A lifting screw stands upright on a steel base plate and turns at 100 rpm under up to 4 kN. Its lower bearings need a housing. Heights count from the plate's top face.

The plate is 11 mm thick, with a 52 mm bore and four M6 threads on a 68 mm circle. The screw has a 20 mm journal and, from height 24 up, a 30 mm body. Three bought parts go round it:

- ball bearing 6004, 20 x 42 x 12, from −10 to 2, its outer ring pressed in;
- thrust bearing 51104, 20 x 35 x 10, from 14 to 24;
- shaft seal 30 x 42 x 7, from 26 to 33.

The ball bearing alone sets the screw's centre. Grease and dirt come down the thread from above. Up to height 38 nothing else stands within 80 mm of the axis, except a motor that travels with the lift: at its lowest it comes down to height 28, 45 mm from the axis. Annual need: 800.

Thrust should go straight into the plate and not through screws. I therefore rest an 82 mm flange, 8 mm thick, on the plate; the four M6 screws only hold it down. Below it a 52 mm spigot, 10 mm long, finds the bore.

The housing is turned from C45 in two chuckings. The first makes the spigot and the 6004's seat together, so the screw runs true to the plate's bore. The second makes the upper seats. The thrust bearing stands on a 10 mm thick ledge with a 22 mm hole. Its seat is 35.2 mm, so it lies loose and doesn't compete with the ball bearing over the centre.

The seal's 42 mm seat closes the top, level with the housing's end at height 33. The body stays 52 mm outside, which leaves 5 mm of wall round the seal.

The part in CadQuery (millimetres):

```python
"""Screw housing. Here z counts from the ground; the plate's top face, height 0 in the brief, is at z = 99."""

import math
import cadquery as cq

CLEAR = {3: 3.4, 4: 4.5, 5: 5.5, 6: 6.6, 8: 9, 10: 11}


def polar(radius, angle):
    return (radius * math.cos(math.radians(angle)), radius * math.sin(math.radians(angle)))


def bolt_circle(d, count, start=0):
    return [polar(d / 2, start + 360 * k / count) for k in range(count)]


GROUND_GAP = 25
SEAT_PLATE_T = 8
BASE_TOP = GROUND_GAP + SEAT_PLATE_T
RAIL_H = 40
RAIL_TOP = BASE_TOP + RAIL_H
PAD_T = 15
SEAT_GRIP = 0.02  # seats of ball bearings are N7
LIFT_BASE_Z = RAIL_TOP + PAD_T
LIFT_BASE_T = 11
LIFT_BASE_TOP = LIFT_BASE_Z + LIFT_BASE_T
SCREW_BEARING = (20, 42, 12)
THRUST_BEARING = (20, 35, 10)
SEAL, SEAL_Z = (30, 42, 7), 125  # lip seal to DIN 3760, over the thrust bearing
HOUSING_D, HOUSING_FLANGE_D, FLANGE_T, HOUSING_SCREWS, THRUST_Z = 52, 82, 8, bolt_circle(68, 4, 45), 113
SCREW_BEARING_Z = LIFT_BASE_Z + 1


def turned(points):
    """Half section (radius, z) of a round piece."""
    return cq.Workplane("XZ").polyline(points).close()


def solid_of(outside, inside):
    """Half section from the outer and inner profiles, each listed with z rising."""
    return turned([*outside, *inside[::-1]])


SPIGOT_PLAY = 0.02  # on the radius; comes off the spigot
HOUSING_TOP = SEAL_Z + SEAL[2]
HOUSING_OUTSIDE = [(HOUSING_D / 2 - 0.8, SCREW_BEARING_Z), (HOUSING_D / 2 - SPIGOT_PLAY, SCREW_BEARING_Z + 0.8), (HOUSING_D / 2 - SPIGOT_PLAY, LIFT_BASE_TOP), (HOUSING_FLANGE_D / 2, LIFT_BASE_TOP),
                   (HOUSING_FLANGE_D / 2, LIFT_BASE_TOP + FLANGE_T), (HOUSING_D / 2, LIFT_BASE_TOP + FLANGE_T), (HOUSING_D / 2, HOUSING_TOP - 1), (HOUSING_D / 2 - 1, HOUSING_TOP)]
HOUSING_SEAT_R = (SCREW_BEARING[1] - SEAT_GRIP) / 2
HOUSING_INSIDE = [(HOUSING_SEAT_R + 0.5, SCREW_BEARING_Z), (HOUSING_SEAT_R, SCREW_BEARING_Z + 0.5), (HOUSING_SEAT_R, SCREW_BEARING_Z + SCREW_BEARING[2]), (18, SCREW_BEARING_Z + SCREW_BEARING[2]),
                  (18, SCREW_BEARING_Z + SCREW_BEARING[2] + 2), (11, SCREW_BEARING_Z + SCREW_BEARING[2] + 2), (11, THRUST_Z), (THRUST_BEARING[1] / 2 + 0.1, THRUST_Z), (THRUST_BEARING[1] / 2 + 0.1, THRUST_Z + 5),
                  (THRUST_BEARING[1] / 2 + 1, THRUST_Z + 6), (THRUST_BEARING[1] / 2 + 1, SEAL_Z), (SEAL[1] / 2, SEAL_Z), (SEAL[1] / 2, HOUSING_TOP - 0.5), (SEAL[1] / 2 + 0.5, HOUSING_TOP)]

screw_holes = (
    cq.Workplane("XY", origin=(0, 0, LIFT_BASE_TOP))
    .pushPoints(HOUSING_SCREWS)
    .circle(CLEAR[6] / 2)
    .extrude(FLANGE_T)
)
housing = solid_of(HOUSING_OUTSIDE, HOUSING_INSIDE).revolve(360, (0, 0, 0), (0, 1, 0)).cut(screw_holes)

result = housing
```
